Background: in a small camera head, this part turns on an upright servo and holds a second servo that tilts the camera. Datum: the tilt axis is y, the camera looks toward -x, z is up.

- **Below:** a servo horn turns about x = 8.6, y = -9.2. Its top face is at z = -7. It has a 7 mm hub and one arm, 12 mm long and 1.5 mm thick, toward +y. The lower servo's top is at z = -11.4.
- **Tilt servo:** it lies on its broad side, 20 mm long and 8.5 mm high, with its shaft on the datum 4.5 mm from the front end. Its case runs from y = -7.4 to 10.2, with ears beyond both ends from y = 5.6 to 6.6. An 8.2 mm tower round the shaft and a 5.2 mm hump at x = 4.05 stand beyond that. Its lead, three 0.9 mm wires one above another, leaves its bottom, the face at y = -7.4, at x = -2 and runs off to the rear.
- **Camera fork:** its free arm spans y = -18.4 to -21, with a 4.5 mm hole on the axis. Fork and servo arrive joined, from above, and may shift along y.
- **Load:** 28 mN m about either axis.
- **Room:** ahead, within 22 mm of the tilt axis.
- **Number:** 50 a year, up to 40 °C.

The servo's shaft and the fork's free arm must share one line, so one piece sets both. A seat 20.4 mm long, sunk 1.45 mm into the floor, puts the shaft on the axis. A 4 mm stub on a cheek carries the arm. Its 0.25 mm of radial room exceeds the seat's 0.2 mm, so the fork won't bind if the servo is set square and its horn is centred in the fork.

The stub ends at y = -21. Shifted 2.8 mm, the arm passes it by 0.2 mm, then slides on until the servo's cap meets a shoulder at y = 10.2. That leaves 0.4 mm of end float. The shoulder is low enough for the hump and open for the tower.

The horn sits in a pocket of its own outline. A screw 10 mm from its axis takes 2.8 N at stall. Blocks beyond the servo's ends give hot glue a second wall; their 2 mm cross holes stay empty.

It is printed in PLA, floor down, with support under the stub, whose loaded top stays clean.

The model, in build123d:

```python
"""Carrier."""

from math import acos, cos, degrees, radians, sin
from build123d import *

TILT_Z = 55.4  # tilt axis above the table
PAN_BEHIND, PAN_ASIDE = 8.6, 9.2  # pan axis behind the tilt axis and toward the idler arm; the servo's output alone carries the head
FIT = 0.2  # room beside what is pushed into a print
LEAD_IN = 0.4  # chamfer at mouths, ends and bed edges
POST_TOP = 36
SERVO_L = 20
SERVO_W = 8.5
SERVO_NOSE = 4.5  # output's axis from the nearer end
CAP_H = 4.6
HUB_D = 7
HORN_TOP = 12.4
HORN_REACH = 12
HORN_TIP = 3.6
HORN_HOLES = (6, 8, 10)
SCREW_CORE = 1.3
SCREW_HOLE, SCREW_BORE, SCREW_WEB = 2, 4, 1  # the horn screw's hole, counterbore and seat in a print
ARM_SCREW_AT = HORN_HOLES[-1]
CARRIER_Y0, CARRIER_Y1, CARRIER_Z0, CARRIER_Z1 = -10.4, 1, -11, 2.4
BAY_X0, BAY_X1, BLOCK_T = -6.3, 17, 5.2
BLOCK_HOLES, BLOCK_HOLE_D = (-8.6, 19.6), 2
TONGUE_X0, TONGUE_X1, CHEEK_T = 1.8, 13.6, 3
FLOOR_TOP, NOSE_BEVEL, TONGUE_BEVEL, CHEEK_LOBE = -2.8, 7, 5, 3.6  # floor, bevels under the front block and the tongue, lobe round the stub
STUB_D = 4
END_FLOAT = 0.4  # between the idler arm and the cheek
LUG_AT, LUG_D, LUG_RECESS_D, LUG_RECESS, LUG_T = (2.3, 1.4), 7.4, 4.4, 0.6, 1.8
TILT_EARS_Y = 5.6  # underside of the tilt servo's ears
STOP_Y, STOP_T = TILT_EARS_Y + CAP_H, 2  # the tilt servo slides along its seat until its gear cap meets this shoulder, which sets the end float
FORK_W = 42
IDLER_ARM_T = 2.6
CHEEK_Y = -FORK_W / 2 + IDLER_ARM_T + END_FLOAT


def polar(r, angle):
    return r * cos(radians(angle)), r * sin(radians(angle))


def across(y):
    """The sketch plane square to the tilt axis at y: it draws in x and z, and extrudes toward -y."""
    return Plane.XZ.offset(-y)


def span(x0, x1, y0, y1):
    """A rectangle between its four sides."""
    with BuildSketch() as outline:
        with Locations((x0, y0)):
            Rectangle(x1 - x0, y1 - y0, align=Align.MIN)
    return outline.sketch


def horn_outline(room=0):
    """The single-arm horn seen along its axis, arm toward +x."""
    hub, tip, reach = HUB_D / 2 + room, HORN_TIP / 2 + room, HORN_REACH - HORN_TIP / 2
    touch = degrees(acos((hub - tip) / reach))
    (hx, hy), (tx, ty) = polar(hub, touch), polar(tip, touch)
    with BuildSketch() as outline:
        with BuildLine():
            ThreePointArc((hx, hy), (-hub, 0), (hx, -hy))
            Line((hx, -hy), (reach + tx, -ty))
            ThreePointArc((reach + tx, -ty), (reach + tip, 0), (reach + tx, ty))
            Line((reach + tx, ty), (hx, hy))
        make_face()
    return outline.sketch


def mouths(part, plane):
    """The edges of the holes and pockets that open in this plane."""
    faces = [face for face in part.faces().filter_by(plane) if abs(plane.to_local_coords(face.center()).Z) < 1e-6]
    return [edge for face in faces for wire in face.inner_wires() for edge in wire.edges()]


pan_axis, horn_top = Pos(PAN_BEHIND, -PAN_ASIDE) * Rot(0, 0, 90), POST_TOP + HORN_TOP - TILT_Z
seat_x0, seat_x1 = -SERVO_NOSE - FIT, SERVO_L - SERVO_NOSE + FIT
with BuildPart() as carrier:
    with BuildSketch(Plane.XY.offset(CARRIER_Z0)):  # cross-shaped floor
        add(span(BAY_X0, BAY_X1, CARRIER_Y0, CARRIER_Y1))
        add(span(TONGUE_X0, TONGUE_X1, CHEEK_Y, STOP_Y + STOP_T))
    extrude(amount=FLOOR_TOP - CARRIER_Z0)
    chamfer(carrier.edges().filter_by(Axis.X).group_by(Axis.Y)[-1].sort_by(Axis.Z)[0], TONGUE_BEVEL)
    with BuildSketch(Plane.XY.offset(CARRIER_Z0)):  # a block at each end of the servo
        add(span(BAY_X0 - BLOCK_T, BAY_X0, CARRIER_Y0, CARRIER_Y1))
        add(span(BAY_X1, BAY_X1 + BLOCK_T, CARRIER_Y0, CARRIER_Y1))
    extrude(amount=CARRIER_Z1 - CARRIER_Z0)
    chamfer(carrier.edges().filter_by(Axis.Y).group_by(Axis.X)[0].sort_by(Axis.Z)[0], NOSE_BEVEL)
    with BuildSketch(across(CHEEK_Y + CHEEK_T)):  # cheek, which leans forward to the stub
        Polygon((TONGUE_X0, CARRIER_Z0), (TONGUE_X1, CARRIER_Z0), (TONGUE_X1, CARRIER_Z1), (0, CARRIER_Z1), polar(CHEEK_LOBE, 210), align=None)
        Circle(CHEEK_LOBE)
    extrude(amount=CHEEK_T)
    with BuildSketch(across(CHEEK_Y)):  # idler stub
        Circle(STUB_D / 2)
    extrude(amount=END_FLOAT + IDLER_ARM_T)
    chamfer(carrier.faces().sort_by(Axis.Y)[0].edges(), LEAD_IN / 2)
    with BuildSketch(across(CARRIER_Y0)):  # round lug behind the servo's bottom; the lead bends round it
        with Locations(LUG_AT):
            Circle(LUG_D / 2)
            Rectangle(LUG_D, LUG_AT[1] - CARRIER_Z0, align=(Align.CENTER, Align.MAX))
    extrude(amount=LUG_T)
    with Locations(across(CARRIER_Y0 - LUG_T)), Locations(LUG_AT):
        Hole(LUG_RECESS_D / 2, LUG_RECESS)
    with BuildSketch(Plane.XY.offset(-SERVO_W / 2)):  # seat that lines the servo's shaft up with the stub, and passes its tower
        add(span(seat_x0, seat_x1, CARRIER_Y0, STOP_Y))
        add(span(seat_x0, SERVO_NOSE, STOP_Y, STOP_Y + STOP_T))
    extrude(amount=SERVO_W, mode=Mode.SUBTRACT)
    chamfer([carrier.edges().filter_by(Axis.Y).sort_by_distance((x, (CARRIER_Y0 + CARRIER_Y1) / 2, FLOOR_TOP))[0] for x in (seat_x0, seat_x1)], LEAD_IN)
    with Locations(across(CARRIER_Y0)), Locations(*[(x, 0) for x in BLOCK_HOLES]):
        Hole(BLOCK_HOLE_D / 2, CARRIER_Y1 - CARRIER_Y0)
    with BuildSketch(Plane.XY.offset(CARRIER_Z0)):  # pocket that keys the pan horn
        add(pan_axis * horn_outline(FIT))
    extrude(amount=horn_top - CARRIER_Z0, mode=Mode.SUBTRACT)
    chamfer(mouths(carrier, Plane.XY.offset(CARRIER_Z0)), LEAD_IN)
    with Locations(Pos(0, 0, FLOOR_TOP) * pan_axis):  # horn screw
        CounterBoreHole(SCREW_HOLE / 2, SCREW_BORE / 2, FLOOR_TOP - horn_top - SCREW_WEB, FLOOR_TOP - horn_top)
        with Locations((ARM_SCREW_AT, 0)):  # arm screw
            Hole(SCREW_CORE / 2, FLOOR_TOP - horn_top)

result = carrier.part
```
